A chain drive's reducer hangs on the back of a steel wall in slots that give it 10 mm of vertical travel. The chain pulls it upward with up to 3.0 kN. We need something fixed on the wall that holds an M8 jack screw, so that a fitter can push the reducer down and keep it there.

Measure from the reducer's output axis, with the reducer in the middle of its travel, and from the wall's back face. The reducer's flat top is 84 mm above the axis and runs from 10 to 101 mm behind the wall. An insulating plate on the wall begins 118 mm above the axis, so keep below it. The screw should press at least 15 mm in from the case's front edge. It needs room for a lock nut. Twenty a year, indoors.

A small horizontal shelf welded to the wall does this with one piece and one thread. It is laser-cut from 12.7 mm S235, 44 mm long and 40 mm wide. That thickness gives the M8 screw over one and a half diameters of thread, and the shelf still fits between the reducer's top and the insulating plate. Its underside is welded 94 mm above the axis. That leaves 10 mm over the reducer, which can rise by 5, and a 6.8 mm lock nut on top of the shelf ends at 113.5 mm, below the plate. The head of a 35 mm screw stands higher, at 119 to 124 mm, but passes in front of the plate: it keeps 22 mm off the wall, and the plate is 12.7 mm thick.

The screw hole lies 30 mm from the wall, so the tip presses about 20 mm inside the case's front edge. Further out would only raise the bending.

At 3.0 kN the moment at the weld is 3,020 N × 30 mm = 91 N m. The root's section modulus is 40 × 12.7² / 6 = 1,075 mm³, so the stress is 84 MPa. S235 carries that without a rib.

The model, in CadQuery:

```python
"""Tension lug.

x runs back from the wall's back face; z = 0 is the underside, 94 above the reducer's output axis at mid-travel."""

import cadquery as cq

T13 = 12.7
LUG_L = 44
LUG_W = 40
JACK_SCREW = 30

lug = (
    cq.Workplane("XY")
    .center(LUG_L / 2, 0)
    .rect(LUG_L, LUG_W)
    .moveTo(JACK_SCREW - LUG_L / 2, 0)
    .circle(8 / 2)
    .extrude(T13)
)

result = lug
```
